- Gives a toy robot's flat steel leg the look of a full, painted leg, between the foot and the body. 100,000 a year.
- Heights are from the floor, depths from the leg's outer face.
- Leg: 13.2 mm wide, 0.61 thick. Two upright slots, 0.65 wide, from 13.6 to 17.6 high, at 5.4 mm either side of its centreline.
- Behind the leg, a turning crank leaves 0.59 mm free.
- Foot: its top is at 8.66, with a slit 13 × 1.7 mm, centred 6 mm out from the leg's face.
- The body's lower edge is at 18.8. The leg rises and falls 2.5 mm against it, and no gap may show.
- A bracket inside the body starts at 26.0.
- Its colour differs from the foot's. It carries no load but fingers.

The cover has to stay inside the body at the lowest point of the leg and miss the bracket at the highest. Its top at 23 mm still overlaps the body's edge by 1.7 mm when down, and clears the bracket by 0.5 mm when up.

It is a U of 0.25 mm DC01, blanked and folded, 11.2 mm wide and 6.7 mm deep, tinned and painted before it goes on. The bends have a 1.3 mm inside radius.

Two tabs pass through the leg's slots and are folded behind it. One thickness of sheet fits the 0.59 mm there, where a rivet or screw head would be tight. Below, a tongue 7 mm wide and 1.2 mm long drops into the foot's slit and keeps the front wall in line. The cover goes on a little high and is lowered, which the tall slots allow.

CAD program (CadQuery, mm):

```python
"""Leg cover."""

import cadquery as cq

TIN = 0.25
STRIP = 0.61
TAB_W = 2.4
LEG_Y = 7.2
FOOT_H = 7.8
COVER_W, COVER_Y, COVER_R, COVER_TOP, COVER_TAB_Z = 11.2, 14.5, 1.3, 23, 15
TONGUE_W, TONGUE_H = 7, 1.2  # of the cover, in the foot's slit
FOOT_Z = TIN + STRIP


def tab(x, reach, fold, t=TIN, width=TAB_W):
    """A tab that runs on from an edge and is folded over what it holds; x is the face inside the fold."""
    radius, root = 0.6 * t, 0.4
    inside = (
        cq.Workplane(origin=(x - fold, -reach, COVER_TAB_Z))
        .box(fold, reach + root, width, centered=(False, False, True))
        .edges("|Z and >X and <Y")
        .fillet(radius)
    )
    return (
        cq.Workplane(origin=(x - fold, -reach - t, COVER_TAB_Z))
        .box(fold + t, reach + t + root, width, centered=(False, False, True))
        .edges("|Z and >X and <Y")
        .fillet(radius + t)
        .cut(inside)
    )


COVER_Z = FOOT_Z + FOOT_H + 0.05

x, depth = COVER_W / 2 - TIN, COVER_Y - TIN - LEG_Y - STRIP
base = cq.Workplane(origin=(0, 0, COVER_Z))
inside = (
    base.box(2 * x, depth, COVER_TOP - COVER_Z, centered=(True, False, False))
    .edges("|Z and >Y")
    .fillet(COVER_R)
)
cover = (
    base.box(COVER_W, depth + TIN, COVER_TOP - COVER_Z, centered=(True, False, False))
    .edges("|Z and >Y")
    .fillet(COVER_R + TIN)
    .cut(inside)
)

side_tab = tab(x, STRIP, 1.4)
tongue = cq.Workplane(origin=(0, depth, COVER_Z - TONGUE_H)).box(
    TONGUE_W, TIN, TONGUE_H, centered=(True, False, False)
)

result = cover.union(side_tab).union(side_tab.mirror("YZ")).union(tongue)
```
